The base motor of a robot stands upright on a turning disc and drives a toothed belt below it. This part joins the motor's reducer to the disc and lets the belt be tensioned.

- Datum: the reducer's axis, at the disc's top face.
- Reducer above: Ø80, pilot Ø60 and 2.5 high, four M6 threads on Ø70, shaft collar Ø25.
- The disc is 15 mm aluminium. The reducer's face must be level with its top, and at least 8 mm of disc must remain below for threads.
- A wall stands 47.5 mm from the axis, toward the disc's centre. A set screw in it pushes the reducer straight away from the wall.
- Tensioning travel: 6 mm along that line.
- When the brake slips, the belt pulls with 1.8 kN.
- Everything must be reachable from above once the disc is fitted.
- Yearly need: 150.

Level with the disc and 8 mm left under it means a plate no thicker than 7 mm. It is 6 mm, and 7075 is chosen for its strength, since the countersinks take more than half of that thickness.

The reducer centres in a Ø60 recess 3 mm deep, with a Ø36 hole for its shaft. Its four M6 screws come from below and are countersunk, because the underside lies flat on the disc. They are fitted on the bench.

Three ears carry slots 9 mm wide with 6 mm of travel, all parallel to the push of the set screw. M8 screws go in from above. At 10 kN each and a friction of 0.15 they hold 3 × 10 × 0.15 = 4.5 kN, against the belt's 1.8.

The body has a 44 mm radius round the axis. With 3 mm of travel toward the wall it still clears it by 0.5 mm. Both sides are milled, and the pilot is bored.

The model, in OpenSCAD:

```openscad
/* Yaw plate. Carries the base motor's reducer. A set screw in the wall pushes it out to tension its belt, and it is clamped from above.

The origin is the disc's centre, at its top face. The reducer's axis stands at (136, 92), and x points away from the wall. */

$fn = 192;
eps = 0.01;

LEAD = 0.5;  // lead-in chamfer
CLEARANCE_6 = 6.6;
CLEARANCE_8 = 9;
SUNK_HEAD = 2.24;  // ISO 10642, times the thread
YAW_DRIVE = [136, 92];
YAW_TRAVEL = 6;
YAW_PLATE_T = 6;
YAW_PLATE_R = 44;
YAW_EAR_R = 9;
YAW_EARS = [[-33, -50], [37, -50], [-33, 48]];

// The reducer
GEAR_PILOT = 60;
GEAR_CIRCLE = 70;
GEAR_SCREW = 6;
GEAR_SHAFT = 20;
GEAR_FIRST_SCREW = 45;

module outline() {
    hull() {
        circle(r = YAW_PLATE_R);
        for (ear = YAW_EARS)
            translate(ear) circle(r = YAW_EAR_R);
    }
}

// Stepped bore for the reducer's pilot and shaft, down from z = 0
module pilot_bore(depth = 3) {
    r = GEAR_PILOT / 2;
    shaft_r = 1.8 * GEAR_SHAFT / 2;
    rotate_extrude()
        polygon([
            [0, eps], [r + LEAD, eps], [r + LEAD, 0], [r, -LEAD],
            [r, -depth], [shaft_r, -depth],
            [shaft_r, -YAW_PLATE_T - eps], [0, -YAW_PLATE_T - eps]
        ]);
}

// Countersunk hole, up from its mouth at z = 0
module countersunk(m, clearance, depth) {
    head_r = SUNK_HEAD * m / 2;
    r = clearance / 2;
    rotate_extrude()
        polygon([
            [0, -eps], [head_r, -eps], [head_r, 0], [r, head_r - r],
            [r, depth + eps], [0, depth + eps]
        ]);
}

module oblong(travel, width) {
    hull()
        for (s = [-1, 1])
            translate([s * travel / 2, 0]) circle(d = width);
}

translate(YAW_DRIVE)
    difference() {
        translate([0, 0, -YAW_PLATE_T])
            linear_extrude(YAW_PLATE_T) outline();

        pilot_bore();

        for (k = [0 : 3])
            rotate([0, 0, GEAR_FIRST_SCREW + k * 90])
                translate([GEAR_CIRCLE / 2, 0, -YAW_PLATE_T])
                    countersunk(GEAR_SCREW, CLEARANCE_6, YAW_PLATE_T);

        for (ear = YAW_EARS)
            translate([ear[0], ear[1], -YAW_PLATE_T - eps])
                linear_extrude(YAW_PLATE_T + 2 * eps)
                    oblong(YAW_TRAVEL, CLEARANCE_8);
    }
```
